At one end of our coating machine's frame, two corner posts need a tie at about half height. It also steadies the electrical power box inside.

The posts are 25 mm thick across the frame's end, and their facing sides are 838 mm apart. The tie fits between them, flush with their inner and outer faces, with its underside 575 mm above the ground.

The power box hangs on a sheet bracket that lies against the tie's inner face. One M5 screw holds it, 59 mm from the front post and 585 mm above the ground. It is driven from inside the machine, and the far side can't be reached. The bracket brings about 50 N.

People will lean on this end: allow 500 N sideways at mid-span. Dry indoor air; 25 a year.

To lie flush with both faces of the posts the tie must be 25 mm thick, so I use 25 x 25 x 3 mm box section in mild steel S235. It is sawn to 838 mm, drilled once, welded between the posts and powder coated with the frame.

Leaning is the load that counts: 500 N x 0.838 m / 4 = 105 N m. Over a section modulus of 1.6 cm³ that gives 66 MPa, little more than a quarter of yield.

The bracket's screw gets an M5 thread in the inner wall only, 59 mm from the front end and 10 mm above the underside. Nobody can hold a nut inside a closed tube, and 3 mm of steel gives nearly four turns, plenty for 50 N. The outer wall stays whole, so no screw end shows on the outside. The welds keep the tie's ends from turning, so leaning bends it here too: at most 500 N x 0.838 m / 8 - 250 N x 0.059 m = 38 N m, or 24 MPa. Even three times that at the hole's edge is under a third of yield, so the hole costs no useful strength.

The model, in OpenSCAD:

```openscad
// Waist rail.

$fn = 96;
eps = 0.01;

DEPTH = 940;
RAIL_W = 25;
RAIL_H = 51;
RAIL_WALL = 3;
RAIL_R = 4;
BOX_Y = 126;

module rounded_rectangle(w, h, r) {
    offset(r = r) offset(delta = -r) square([w, h]);
}

// A tube along y, with its corner at the origin.
module frame_tube(w, h, length) {
    translate([0, length, 0])
        rotate([90, 0, 0])
            linear_extrude(length)
                difference() {
                    rounded_rectangle(w, h, RAIL_R);
                    translate([RAIL_WALL, RAIL_WALL])
                        rounded_rectangle(w - 2 * RAIL_WALL, h - 2 * RAIL_WALL, RAIL_R - RAIL_WALL);
                }
}

difference() {
    frame_tube(RAIL_W, RAIL_W, DEPTH - 2 * RAIL_H);
    translate([-eps, BOX_Y - 16 - RAIL_H, 10])
        rotate([0, 90, 0])
            cylinder(d = 5, h = RAIL_WALL + 2 * eps);
}
```
